This pneumatic gripper housing holds three 32 mm pistons at 120°, 44 mm long with 12 mm of stroke, under jaws with a 24.5 x 7 mm foot and a 13 mm neck. From the centre line, pistons start at 12 mm, their 6 mm upright drive pins at 32.4 mm and the plugs' circlips (DIN 472, 35 mm) at 78.5 mm; from the mounting face, piston axes lie at 22 mm, jaw feet at 44 to 51 mm and a 3 mm cover at 57 mm, over a crank of 15 mm sweep on an 8 mm pin. The cover reaches 34.5 mm out along each arm; its three M5 screws stand 28.7 mm out and 20.2 mm to the arm's clockwise side, seen from above. The housing takes three M8 screws on a 94 mm circle, a 20 mm spigot, a 6 mm dowel at 30 mm radius, two 9 mm slide-in switches, and air at 0.7 MPa to both piston ends through two M5 ports; one jaw bears 1.2 kN; 300 a year.

The neighbours lie along three directions, so the body is a Y with arms 60 mm wide and 84 mm long, joined by 15 mm webs that take the M8 screws. Aluminium 7075-T6 plate is milled in two clampings, then indexed for each arm; 300 a year pays for no casting tools. Hard anodising protects the slots and bores from sliding wear.

The total height is 60 mm: 6 mm under the bore, 6 mm between bore and jaw slot, and 9 mm of roof over the jaw's foot, or 6 mm under the cover, to resist tipping. Each bore steps from 32 to 33 and 35 mm, so a seal going in passes the circlip groove without touching it. A shallow scallop in the bore's roof keeps the piston seal off the edges of the pin slot.

Air for the outer ends runs in 5.5 mm galleries drilled from the arm ends, with reamed seats for closing balls. The inner ends share three short drillings that meet at the centre.

CAD program (build123d, mm):

```python
"""Body."""

import math
from build123d import *

ARMS = (180, 60, 300)
WEBS = (120, 0, 240)
STROKE = 12
CENTRE_PIN_PRESS = 0.02
BALL_PRESS = 0.03
DRILL_POINT, LONG_DRILL_POINT = 140, 118
HEIGHT = 60
ARM_W = 60
ARM_END = 84
CORNER_V, CORNER_ANGLE = 6, 30
CORNER_U = CORNER_V / math.tan(math.radians(CORNER_ANGLE))
CROTCH_R = 16
TOP_CHAMFER = 4
LEAD_IN, EDGE = 0.5, 0.3  # chamfers
WEB_T, WEB_R = 15, 150
WEB_BEVEL_SWEEP, WEB_BEVEL_R = 34, 5.8  # degrees of a web's edge that the back-chamfer cutter reaches beside the arms, and its radius there
BEVEL_TIP = 1.2  # how far the chamfer mill's point runs below an edge
MOUNT_PCD, MOUNT_THREAD, MOUNT_SINK = 94, 8, 9.2  # ISO metric M8, through the webs
REGISTER_D, REGISTER_DEPTH = 20, 3  # H7 centring recess
DOWEL_D, DOWEL_DEPTH, DOWEL_R = 6, 7, 30  # H7 for an ISO 8734 pin
REAM_STOCK, REAM_RUN_OUT = 0.2, 1  # a reamed hole is drilled so much narrower and deeper
NECK_W = 13
FOOT_W = 25
GUIDE_FLOOR, GUIDE_ROOF = 44, 51
GUIDE_END_U = 12  # centre of the slot's round inner end
GUIDE_LEAD_IN = 0.7
BORE_D, BORE_Z = 32, 22  # H7
BORE_FLOOR_U = 12
MOUTH_D = 35
SHOULDER_U = 76.8  # 0.2 behind the plug's flange, so that the ring always goes into its groove
CHAMBER_D, CHAMBER_U = 33, 67.5  # the plug seals here: its O-ring passes the ring groove, and the piston's the windows, untouched
PLUG_LEAD, PLUG_LEAD_ANGLE = 1.5, 20
SEAL_LEAD, SEAL_LEAD_ANGLE = 0.8, 30
SCALLOP_D, SCALLOP_DEPTH, SCALLOP_L, SCALLOP_RAMP = 22, 0.5, 19, 1  # in the bore's roof only: keeps the inner seal off the pin slot's edges on its way in
SCALLOP_Z = BORE_Z + (BORE_D - SCALLOP_D) / 2 + SCALLOP_DEPTH
RING_U = 78.5
RING_T, RING_GROOVE_D, RING_GROOVE_W = 1.5, 37, 1.6  # DIN 472, 35 x 1.5
RING_GROOVE_U = RING_U + RING_T - RING_GROOVE_W
GALLERY_V, GALLERY_Z = 14.5, 5
GALLERY_D = 5.5  # as wide as the shop's longest drill needs
GALLERY_END_U = GALLERY_V / math.tan(math.radians(60))  # where two galleries meet
GALLERIES = ((180, -1), (60, 1), (60, -1), (300, 1))  # arm and side
BALL_D = 6
BALL_SEAT_DEPTH = 4.5
BALL_SINK = 6.4
BALL_SEAT_D = BALL_D - BALL_PRESS
WINDOW_D, WINDOW_W, WINDOW_U, WINDOW_OFFSET = 16, 3, 68, 13.5  # from a gallery into the closing chamber
FEED_D, FEED_Z = 6.5, 26  # through the bore floors, joining the opening chambers
PORT_THREAD, PORT_DRILL, PORT_DEPTH = 5, 4.2, 7  # M5 x 0.8 air ports
OPEN_FACE_D, CLOSE_FACE_D = 16, 12  # seats for straight M5 push-in fittings, 10 across flats; the one between the arms also takes the socket wrench
OPEN_PORT = (0, 28, 36.5, 25.5)  # across, height, sealing face and inner end along the web's axis
OPEN_WAY_D, OPEN_WAY_END = 3, 1.5  # on from that port, between two bores, to the centre
CLOSE_PORT = (-12, 7, 54.5, 24)
SWITCH_GROOVES = ((60, -1), (300, 1))  # arm and side
SWITCH_H, SWITCH_OPENING = 9, 6.5
SWITCH_FLOOR_V = 19.5
SWITCH_LIP_V, SWITCH_END_U = 27.5, 32
COVER_T = 3
COVER_U = 34.5
COVER_GAP = 0.3
COVER_Z = HEIGHT - COVER_T
SCREW_U, SCREW_V = 28.7, -20.2
SCREW_D = 5
SCREW_PITCH = 0.8
SCREW_HOLE = 5.5
SCREW_TAP_DEPTH, SCREW_DRILL_DEPTH = 10.5, 13
JAW_U = 52.3
DRIVE_PIN_U = 32.4
DRIVE_SLOT_W, DRIVE_SLOT_OVERRUN = 6.5, 0.2
DRIVE_SLOT_U = DRIVE_PIN_U + STROKE / 2
SCALLOP_FROM, SCALLOP_TO = DRIVE_SLOT_U - SCALLOP_L / 2, DRIVE_SLOT_U + SCALLOP_L / 2
CRANK_R = 10.5
CENTRE_PIN_D = 8
CENTRE_PIN_L = 24
SYNC_TIP_R = 4.5
SYNC_FLOAT = 0.2
CENTRE_PIN_Z = COVER_Z - SYNC_FLOAT - CENTRE_PIN_L
POCKET_R = CRANK_R + SYNC_TIP_R + 0.5  # to the sides of the crank's three-sided pocket, which leaves the T-slots their roofs
BASE = (Align.CENTER, Align.CENTER, Align.MIN)


def on_arm(angle, u, v=0, z=0):
    """A point given along and across the arm or web at that angle."""
    return Vector(u, v, z).rotate(Axis.Z, angle)


def facing_out(angle, u, v=0, z=BORE_Z):
    """A plane across that arm: x to the side, y up, z outward."""
    return Plane(on_arm(angle, u, v, z), x_dir=on_arm(angle, 0, 1), z_dir=on_arm(angle, 1))


WEB_TIP = on_arm(-60, ARM_END - CORNER_U, ARM_W / 2)
WEB_CENTRE = WEB_TIP.X + math.sqrt(WEB_R**2 - WEB_TIP.Y**2)


def hole(plane, steps, sink=0, point=DRILL_POINT):
    """A stepped hole down from the plane: (diameter, depth) of each step, a 90 degree sink and the drill's point."""
    first, last = steps[0], steps[-1]
    outline = [(0, 0), (sink / 2, 0), (first[0] / 2, (first[0] - sink) / 2)] if sink else [(0, 0), (first[0] / 2, 0)]
    for (d, depth), (next_d, _) in zip(steps, steps[1:]):
        outline += [(d / 2, -depth), (next_d / 2, -depth)]
    outline += [(last[0] / 2, -last[1]), (0, -last[1] - last[0] / 2 / math.tan(math.radians(point / 2)))]
    with BuildSketch(plane * Plane.XZ.location) as section:
        Polygon(*outline, align=None)
    return Solid.revolve(section.sketch.face(), 360, Axis(plane.origin, plane.z_dir))


def reamed(d, depth, under=0):
    """The steps of a blind reamed hole."""
    return [(d - under, depth), (d - REAM_STOCK, depth + REAM_RUN_OUT)]


def star(width, end, crotch_r, corner_u=0, corner_v=0):
    """Three arms with a radius between them."""
    with BuildSketch() as plan:
        with PolarLocations(0, 3, ARMS[0]):
            if corner_v:
                side = [(0, width / 2), (end - corner_u, width / 2), (end, width / 2 - corner_v)]
                Polygon(*[(u, -v) for u, v in side], *side[::-1], align=None)
            else:
                Rectangle(end, width, align=(Align.MIN, Align.CENTER))
        fillet(plan.vertices().sort_by_distance((0, 0, 0))[:3], crotch_r)
    return plan.sketch


def arm_plan():
    return star(ARM_W, ARM_END, CROTCH_R, CORNER_U, CORNER_V)


def base_plan():
    """The arms with the hollow-edged webs between them."""
    with BuildSketch() as plan:
        with PolarLocations(0, 3, WEBS[0]):
            Polygon((0, 0), (WEB_TIP.X, -abs(WEB_TIP.Y)), (WEB_TIP.X, abs(WEB_TIP.Y)), align=None)
        with PolarLocations(WEB_CENTRE, 3, WEBS[0]):
            Circle(WEB_R, mode=Mode.SUBTRACT)
        add(arm_plan())
    return plan.sketch


def web_bevel():
    """The chamfer on a web's edge, which runs out short of the arms."""
    r = WEB_BEVEL_R
    path_r = WEB_R + LEAD_IN - r
    with BuildPart() as bevel:
        with BuildSketch(Plane.XZ.rotated((0, 0, 180 - WEB_BEVEL_SWEEP / 2))):
            Polygon((path_r, -r), (path_r + r, 0), (path_r - r, 0), align=None)
        revolve(axis=Axis.Z, revolution_arc=WEB_BEVEL_SWEEP)
        with Locations(*[on_arm(180 + side * WEB_BEVEL_SWEEP / 2, path_r, 0, -r) for side in (-1, 1)]):
            Cone(0, r, r, align=BASE)
    return bevel.part


arms, base, bevel = arm_plan(), base_plan(), web_bevel()
guide_h, guide_z = GUIDE_ROOF - GUIDE_FLOOR, (GUIDE_ROOF + GUIDE_FLOOR) / 2
seal_lead_r = SEAL_LEAD * math.tan(math.radians(SEAL_LEAD_ANGLE))
plug_lead_r = PLUG_LEAD * math.tan(math.radians(PLUG_LEAD_ANGLE))
with BuildPart() as body:
    extrude(arms, HEIGHT)
    chamfer(body.edges().group_by(Axis.Z)[-1], TOP_CHAMFER)
    extrude(base, WEB_T)
    chamfer(body.edges().group_by(Axis.Z)[0], EDGE)
    with Locations((0, 0, WEB_T)), PolarLocations(WEB_CENTRE, 3, WEBS[0]):
        add(bevel, mode=Mode.SUBTRACT)

    # Seat of the cover, and room for the crank under it
    with BuildSketch(Plane.XY.offset(COVER_Z)):
        RegularPolygon(COVER_U + COVER_GAP, 3, major_radius=False, rotation=WEBS[0])
    extrude(amount=HEIGHT, mode=Mode.SUBTRACT)
    chamfer(body.edges(Select.NEW).group_by(Axis.Z)[-1], EDGE)
    with BuildSketch(Plane.XY.offset(GUIDE_FLOOR)):
        RegularPolygon(POCKET_R, 3, major_radius=False, rotation=ARMS[0])
    extrude(amount=HEIGHT, mode=Mode.SUBTRACT)

    # T-slots, their lead-ins and the chamfers on their lips, and the slots for the drive pins
    with BuildSketch(Plane.XY.offset(GUIDE_FLOOR)):
        with PolarLocations(GUIDE_END_U + ARM_END / 2, 3, ARMS[0]):
            SlotCenterToCenter(ARM_END, FOOT_W)
    extrude(amount=guide_h, mode=Mode.SUBTRACT)
    with BuildSketch(Plane.XY.offset(GUIDE_FLOOR)):
        with PolarLocations(GUIDE_END_U + ARM_END / 2, 3, ARMS[0]):
            Rectangle(ARM_END, NECK_W)
    extrude(amount=HEIGHT, mode=Mode.SUBTRACT)
    lips = body.edges(Select.NEW).filter_by_position(Axis.Z, GUIDE_ROOF + EDGE, HEIGHT + EDGE)
    chamfer([edge for edge in lips if math.hypot(edge.center().X, edge.center().Y) > JAW_U], EDGE)
    for angle in ARMS:
        with BuildSketch(facing_out(angle, ARM_END, z=guide_z)):
            RectangleRounded(FOOT_W + 2 * GUIDE_LEAD_IN, guide_h + 2 * GUIDE_LEAD_IN, BEVEL_TIP)
        extrude(amount=-(GUIDE_LEAD_IN + BEVEL_TIP) / 2, taper=45, mode=Mode.SUBTRACT)
        with BuildSketch(facing_out(angle, GUIDE_END_U, z=GUIDE_ROOF)):
            RegularPolygon(NECK_W / 2 + EDGE, 4)
        extrude(amount=ARM_END, mode=Mode.SUBTRACT)
    with BuildSketch(Plane.XY.offset(GUIDE_FLOOR)):
        with PolarLocations(DRIVE_SLOT_U, 3, ARMS[0]):
            SlotCenterToCenter(STROKE + 2 * DRIVE_SLOT_OVERRUN, DRIVE_SLOT_W)
    extrude(amount=BORE_Z - GUIDE_FLOOR, mode=Mode.SUBTRACT)

    # Cylinder bores with ring groove, plug seat, closing chamber, seal lead-ins and scallop
    for angle in ARMS:
        with BuildSketch(Plane.XY.rotated((0, 0, angle)).offset(BORE_Z)):
            Polygon(
                (BORE_FLOOR_U, 0), (ARM_END, 0), (ARM_END, MOUTH_D / 2 + LEAD_IN), (ARM_END - LEAD_IN, MOUTH_D / 2),
                (RING_U + RING_T, MOUTH_D / 2), (RING_U + RING_T, RING_GROOVE_D / 2),
                (RING_GROOVE_U, RING_GROOVE_D / 2), (RING_GROOVE_U, MOUTH_D / 2), (SHOULDER_U, MOUTH_D / 2),
                (SHOULDER_U, CHAMBER_D / 2 + plug_lead_r), (SHOULDER_U - PLUG_LEAD, CHAMBER_D / 2), (CHAMBER_U, CHAMBER_D / 2),
                (CHAMBER_U, BORE_D / 2 + seal_lead_r), (CHAMBER_U - SEAL_LEAD, BORE_D / 2), (BORE_FLOOR_U, BORE_D / 2),
                align=None,
            )
        revolve(axis=Axis((0, 0, BORE_Z), on_arm(angle, 1)), mode=Mode.SUBTRACT)
        with BuildSketch(Plane.XY.rotated((0, 0, angle)).offset(SCALLOP_Z)):
            Polygon(
                (SCALLOP_FROM - 2 * SCALLOP_RAMP, 0), (SCALLOP_TO + 2 * SCALLOP_RAMP, 0),
                (SCALLOP_TO + 2 * SCALLOP_RAMP, SCALLOP_D / 2 - 2 * SCALLOP_DEPTH), (SCALLOP_TO, SCALLOP_D / 2),
                (SCALLOP_FROM, SCALLOP_D / 2), (SCALLOP_FROM - 2 * SCALLOP_RAMP, SCALLOP_D / 2 - 2 * SCALLOP_DEPTH),
                align=None,
            )
        revolve(axis=Axis((0, 0, SCALLOP_Z), on_arm(angle, 1)), mode=Mode.SUBTRACT)
        add(hole(facing_out(angle, BORE_FLOOR_U, z=FEED_Z), [(FEED_D, BORE_FLOOR_U)]), mode=Mode.SUBTRACT)

    # Closing galleries, each with a ball seat and a window into its cylinder
    for angle, side in GALLERIES:
        steps = [(BALL_SEAT_D, BALL_SEAT_DEPTH), (GALLERY_D, ARM_END - GALLERY_END_U)]
        add(hole(facing_out(angle, ARM_END, side * GALLERY_V, GALLERY_Z), steps, BALL_SINK, LONG_DRILL_POINT), mode=Mode.SUBTRACT)
        with BuildSketch(facing_out(angle, WINDOW_U)):
            with Locations(Vector(side * GALLERY_V, GALLERY_Z - BORE_Z).normalized() * WINDOW_OFFSET):
                Circle(WINDOW_D / 2)
        extrude(amount=WINDOW_W, mode=Mode.SUBTRACT)

    # Air ports
    for (v, z, face, end), face_d in ((OPEN_PORT, OPEN_FACE_D), (CLOSE_PORT, CLOSE_FACE_D)):
        port = facing_out(WEBS[0], face, v, z)
        add(hole(port, [(PORT_THREAD, PORT_DEPTH), (PORT_DRILL, face - end)], PORT_THREAD + LEAD_IN), mode=Mode.SUBTRACT)
        with Locations(port):
            Cylinder(face_d / 2, PORT_DEPTH, align=BASE, mode=Mode.SUBTRACT)
    v, z, face, _ = OPEN_PORT
    add(hole(facing_out(WEBS[0], face, v, z), [(OPEN_WAY_D, face - OPEN_WAY_END)]), mode=Mode.SUBTRACT)

    # Grooves for the optional open and closed switches, with broken edges
    for angle, side in SWITCH_GROOVES:
        floor = Plane(on_arm(angle, SWITCH_END_U + ARM_END / 2, side * SWITCH_FLOOR_V, BORE_Z), on_arm(angle, 1), on_arm(angle, 0, side))
        outward = Axis((0, 0, 0), floor.z_dir)
        for width, low, high in ((SWITCH_H, SWITCH_FLOOR_V, SWITCH_LIP_V), (SWITCH_OPENING, SWITCH_LIP_V, ARM_W / 2 + LEAD_IN)):
            with BuildSketch(floor.offset(low - SWITCH_FLOOR_V)):
                SlotCenterToCenter(ARM_END, width)
            extrude(amount=high - low, mode=Mode.SUBTRACT)
            rim = body.edges(Select.NEW)
            chamfer(rim - rim.filter_by_position(outward, SWITCH_LIP_V - EDGE, SWITCH_LIP_V + EDGE), EDGE)

    # Cover screws and centre pin
    for angle in ARMS:
        steps = [(SCREW_D, SCREW_TAP_DEPTH), (SCREW_D - SCREW_PITCH, SCREW_DRILL_DEPTH)]
        add(hole(Plane(on_arm(angle, SCREW_U, SCREW_V, COVER_Z)), steps, SCREW_HOLE), mode=Mode.SUBTRACT)
    seat = reamed(CENTRE_PIN_D, GUIDE_FLOOR - CENTRE_PIN_Z, CENTRE_PIN_PRESS)
    add(hole(Plane.XY.offset(GUIDE_FLOOR), seat, CENTRE_PIN_D + 2 * EDGE, 180), mode=Mode.SUBTRACT)

    # Mounting face
    for face in (Plane.XY.offset(WEB_T), Plane(origin=(0, 0, 0), x_dir=(1, 0, 0), z_dir=(0, 0, -1))):
        with Locations(face), PolarLocations(MOUNT_PCD / 2, 3, WEBS[0]):
            CounterSinkHole(MOUNT_THREAD / 2, MOUNT_SINK / 2, WEB_T, 90)
    add(hole(Plane((0, 0, 0), z_dir=(0, 0, -1)), [(REGISTER_D, REGISTER_DEPTH)], REGISTER_D + 2 * LEAD_IN, 180), mode=Mode.SUBTRACT)
    add(hole(Plane(on_arm(WEBS[2], DOWEL_R), z_dir=(0, 0, -1)), reamed(DOWEL_D, DOWEL_DEPTH), DOWEL_D + 2 * LEAD_IN), mode=Mode.SUBTRACT)

result = body.part
```
